Design the sliding bolt that keeps a cargo gate upright; yearly need 1,200.

It slides crosswise in a folded upright, 60 mm wide with 2 mm walls. Count from the outside of the inner wall, where the pull handle rests. The inner wall has a 7.5 mm hole and the outer side, at 60 mm, a 12.5 mm one. A fixed cheek with a 13 mm hole stands from 64 to 69 mm. A compression spring, 9.8 mm inside and 11.8 mm outside, sits against the inner wall and needs 34 mm when the bolt is shot.

The handle has a 6 mm bore, 14 mm deep, and is kept on by a 2.5 mm cross pin 7 mm from its open end. A stroke of 11 mm must free the gate, and the bolt itself must stop there. When the gate slams, a ramp pushes the bolt back. Leaning cargo loads it with 660 N across. Wet and gritty.

Paint would rub off a sliding bolt and rust would jam it, so it is stainless 303, which turns easily. It is made from bar in two set-ups, with the pin hole drilled in a jig.

From the handle end, a 5.95 mm spigot, 13 mm long, enters the handle, with its pin hole 7 mm back. A 7 mm stem runs through the inner wall. At 13 mm it steps up to 9 mm; after 11 mm of travel that step meets the wall's inside, at 2 mm, and stops the bolt. The 9 mm length guides the spring, which pushes on the nose's shoulder at 36 mm.

The nose is 12 mm across and ends at 72 mm. It is still full size at 70 mm, so the whole cheek bears on it. Drawn back, its tip is at 61 mm, 3 mm clear. The end is coned for the ramp. With 660 N about 7.5 mm from the upright's wall, bending is roughly 30 MPa in the nose there. The inner wall holds the stem back with about 85 N, so the thinner 9 mm length sees more: roughly 42 MPa where it meets the nose's shoulder, still far below the 190 MPa or so at which 303 yields.

The model, in build123d:

```python
"""Latch bolt. z counts from the face of the upright on which the handle stops."""

from build123d import *

SHEET = 2
UPRIGHT_W = 60
LATCH_NOSE = 12
LATCH_STEM = 7
LATCH_TRAVEL = 11
LATCH_SPRING = (11.8, 1, 34)
HANDLE_BORE = (6, 14)
HANDLE_PIN = 2.5


def outline(plane, points, radius=0):
    with BuildSketch(plane) as sketch:
        Polygon(*points, align=None)
        if radius:
            fillet(sketch.vertices(), radius)
    return sketch.sketch


def rounds(points, d, span, plane=Plane.XY, mode=Mode.ADD):
    with BuildSketch(plane.offset(span[0])) as sketch:
        with Locations(*points):
            Circle(d / 2)
    extrude(sketch.sketch, span[1] - span[0], dir=plane.z_dir, mode=mode)


def holes(points, d, span=(-2000, 2000), plane=Plane.XY):
    rounds(points, d, span, plane, Mode.SUBTRACT)


def turned(profile, mode=Mode.ADD):
    """A profile of (diameter, z) revolved about z."""
    revolve(outline(Plane.XZ, [(d / 2, z) for d, z in profile]), Axis.Z, mode=mode)


SIDE = Plane.YZ  # y and z; its levels are x

stop, nose, tip = SHEET + LATCH_TRAVEL, SHEET + LATCH_SPRING[2], UPRIGHT_W + LATCH_TRAVEL + 1
spigot, length = HANDLE_BORE[0] - 0.05, HANDLE_BORE[1] - 1
with BuildPart() as bolt:
    turned([(0, -length), (spigot - 1, -length), (spigot, 0.5 - length), (spigot, 0), (LATCH_STEM, 0), (LATCH_STEM, stop), (9, stop), (9, nose),
            (LATCH_NOSE, nose), (LATCH_NOSE, tip - 2), (LATCH_NOSE - 2, tip - 1), (LATCH_NOSE - 8, tip), (0, tip)])
    holes([(0, -HANDLE_BORE[1] / 2)], HANDLE_PIN, plane=SIDE)

result = bolt.part
```
